Job: the moving half of a robot finger's hinge, 35 a year, turning 0 to 90 degrees on a greased 2 mm steel pin.

Its partner is a fork 12 mm wide with a 6.4 mm gap. The fork's lugs are round at 3 mm radius behind the pin. Its floor ends in a stop edge in the plane of the axis, 2.1 to 3 mm behind it, with 0.8 mm radii in the corners. At full bend the fork's mitre lies at 45 degrees, 2.5 to 2.8 mm out from the axis both ways.

Through the middle, four lines of 0.4 mm, 1.9 mm wide side by side, loop round the pin and leave to the back at changing angles. A band's two strands lie on the back, 3.2 to 5 mm either side of the middle.

The finger bone, 10 mm wide, has a pocket 7.08 mm wide, its floor 1.2 mm behind the axis, that ends round, 15.04 mm from the axis, with an M2 countersunk screw at 11 mm. The bone begins 7.5 mm from the axis, and there the pocket's mouth is 8.08 mm wide, narrowing to 7.08 mm at 8 mm. Pin load: 131 N in a grip, and 190 N when 6 bar press the empty finger onto its full-bend stop with 163 N.

The fork leaves 6.4 mm, so the centre is 6 mm wide. The lines have to reach the pin, and I split the centre with a 2.2 mm slot. That leaves two eyes of 1.9 mm. On the full-bend stop the pin presses them with 190 / (2 x 1.9 x 2) = 25 MPa, more than the fork's wider lugs, which is why I choose 7075, with a reamed 2.03 mm bore.

Beside the eyes the leaf is cut away to 3.5 mm from the axis, 0.5 mm clear of the fork's round lugs. On the back the slot runs on to 4.2 mm from the axis, where the lines fan out as the finger bends.

The shoulder behind the axis is the stop for the straight finger. Its outer corners are cut off so that they clear the radii in the fork. A mitred ridge on the front stops the full bend. Its face is 6 mm by 0.42 mm and bears 163 / (6 x 0.42) = 65 MPa, far below the 500 MPa or so at which 7075 yields. Short ribs, 1.2 mm high, guide the band. All of it is milled with the 7 mm tongue that goes into the bone.

The model, in FreeCAD:

```python
"""Hinge knuckle."""

import math
import FreeCAD as App
import Part
from FreeCAD import Vector

COUNTERSUNK = {2: (4.48, 1.24, 1.3), 2.5: (5.6, 1.55, 1.5), 3: (6.72, 1.86, 2), 5: (11.2, 3.1, 3)}  # ISO 10642
CLEAR = {2: 2.2, 2.5: 2.8, 3: 3.4, 4: 4.5, 5: 5.5}
HINGE_W, LEAF_L, KNUCKLE_R, BACK = 12, 7, 2, 3  # BACK: from the axis to the back of hinge and bone
FORK, GAP, CREST, RANGE = 12, 6.4, 5.5, 90  # widths over the fork and between its lugs; end of the raised stop; flexion to the stop
LUG_PLAY, STOP_FACE = 0.2, 0.3  # STOP_FACE: the mitres that meet at the full bend
AXLE_BORE = 2.03
STAY_SLOT_L, STAY_SLOT_W, STAY_FAN_L = 2.4, 2.2, 4.2  # four stays lie side by side round the axle, and fan out behind it
FENCE_W, FENCE_H, FENCE_PLAY, FENCE_SETBACK = 0.8, 1.2, 0.2, 0.5  # ribs on the back of a driven hinge keep the band on its lugs
RELIEF_L, RELIEF_R = 2.5, 0.8  # room for the other half's lugs
TONGUE_END, TONGUE_W, TONGUE_T, TONGUE_ROOT_R = 15, 7, 2.4, 1.3
SCREW_X = 11
BRACKET_WAIST = 6.4
BAND_W = 1.8


def countersunk_hole(d, depth):
    mouth, bore = COUNTERSUNK[d][0] / 2, CLEAR[d] / 2
    sink = mouth - bore
    cone = Part.makeCone(bore, mouth, sink, Vector(0, 0, -sink))
    return cone.fuse(Part.makeCylinder(bore, depth - sink, Vector(0, 0, -depth)))


def tab_outline(start, shoulder, end, width):
    """Full hinge width up to the shoulder, then a round-ended tongue."""
    w, t, r = width / 2, TONGUE_W / 2, TONGUE_ROOT_R
    bend = r * (1 - math.sqrt(0.5))
    right = Part.makePolygon([Vector(start, -w, 0), Vector(shoulder, -w, 0), Vector(shoulder, -t - r, 0)])
    right_root = Part.Arc(Vector(shoulder, -t - r, 0), Vector(shoulder + bend, -t - bend, 0), Vector(shoulder + r, -t, 0))
    right_side = Part.LineSegment(Vector(shoulder + r, -t, 0), Vector(end - t, -t, 0))
    tip = Part.Arc(Vector(end - t, -t, 0), Vector(end, 0, 0), Vector(end - t, t, 0))
    left_side = Part.LineSegment(Vector(end - t, t, 0), Vector(shoulder + r, t, 0))
    left_root = Part.Arc(Vector(shoulder + r, t, 0), Vector(shoulder + bend, t + bend, 0), Vector(shoulder, t + r, 0))
    left = Part.makePolygon([Vector(shoulder, t + r, 0), Vector(shoulder, w, 0), Vector(start, w, 0), Vector(start, -w, 0)])
    tongue = [curve.toShape() for curve in (right_root, right_side, tip, left_side, left_root)]
    return Part.Face(Part.Wire(right.Edges + tongue + left.Edges))


def leaf_top():
    """The height at which the mitres of the two leaves meet at the end of the range."""
    slope = math.tan(math.radians(90 - RANGE / 2))
    return min(RELIEF_L * slope + STOP_FACE, (RELIEF_L + STOP_FACE) * slope)


def rounded_slot(y, across, reach, length, height):
    """A slot from the back up, with round upright edges, that ends at x = reach."""
    slot = Part.makeBox(length, across, height, Vector(reach - length, y - across / 2, -BACK))
    return slot.makeFillet(RELIEF_R, [e for e in slot.Edges if e.BoundBox.ZLength > height / 2])


def hinge_half(width, slots):
    """slots: (middle y, width, reach) of the gaps that are cut right through."""
    top = leaf_top()
    points = [(0, KNUCKLE_R), (RELIEF_L, KNUCKLE_R), (RELIEF_L, top - STOP_FACE), (RELIEF_L + STOP_FACE, top), (CREST, top), (CREST, TONGUE_T / 2),
              (TONGUE_END + 1, TONGUE_T / 2), (TONGUE_END + 1, -TONGUE_T / 2), (LEAF_L, -TONGUE_T / 2), (LEAF_L, -BACK), (0, -BACK), (0, -KNUCKLE_R)]
    outline = Part.makePolygon([Vector(x, -width, z) for x, z in points])
    nose = Part.Arc(Vector(0, -width, -KNUCKLE_R), Vector(-KNUCKLE_R, -width, 0), Vector(0, -width, KNUCKLE_R))
    half = Part.Face(Part.Wire(outline.Edges + [nose.toShape()])).extrude(Vector(0, 2 * width, 0))

    tab = tab_outline(-LEAF_L, LEAF_L, TONGUE_END, width)
    tab.translate(Vector(0, 0, -LEAF_L))
    half = half.common(tab.extrude(Vector(0, 0, 2 * LEAF_L))).removeSplitter()

    for y, across, reach in slots:
        half = half.cut(rounded_slot(y, across, reach, 2 * LEAF_L, LEAF_L))
    half = half.cut(Part.makeCylinder(AXLE_BORE / 2, 2 * width, Vector(0, -width, 0), Vector(0, 1, 0)))
    screw = countersunk_hole(2, TONGUE_T)
    screw.translate(Vector(SCREW_X, 0, TONGUE_T / 2))
    return half.cut(screw).removeSplitter()


def lug_lanes():
    """(middle y, width) of the room that a knuckle leaves for the fork's two lugs."""
    inner, outer = GAP / 2 - LUG_PLAY, FORK / 2 + BACK
    return [(side * (inner + outer) / 2, outer - inner) for side in (-1, 1)]


STAY_SLOT = (0, STAY_SLOT_W, STAY_SLOT_L)


def driven_half(half, fence_start):
    """Gives a hinge half the room in which the stays fan out, and a fence outside each strand of the band."""
    driven = half.cut(rounded_slot(0, STAY_SLOT_W, STAY_FAN_L, 2 * STAY_FAN_L, BACK))
    fence_y = BRACKET_WAIST / 2 + BAND_W + FENCE_PLAY + FENCE_W / 2
    fences = [Part.makeBox(LEAF_L - fence_start, FENCE_W, FENCE_H, Vector(fence_start, y - FENCE_W / 2, -BACK - FENCE_H))
              for y in (-fence_y, fence_y)]
    return driven.multiFuse(fences).removeSplitter()


lane_end = BACK + RELIEF_L - KNUCKLE_R
knuckle = hinge_half(HINGE_W, [(y, across, lane_end) for y, across in lug_lanes()] + [STAY_SLOT])

# the stop shoulder clears the fork's round corners
r = RELIEF_R - LUG_PLAY
for y in (LUG_PLAY - GAP / 2, GAP / 2 - LUG_PLAY):
    corners = [(r, y), (0, y + r), (-r, y), (0, y - r), (r, y)]
    diamond = Part.Face(Part.makePolygon([Vector(cx, cy, -BACK) for cx, cy in corners]))
    knuckle = knuckle.cut(diamond.extrude(Vector(0, 0, BACK - KNUCKLE_R)))

result = driven_half(knuckle, lane_end + FENCE_SETBACK)
Part.show(result)
```
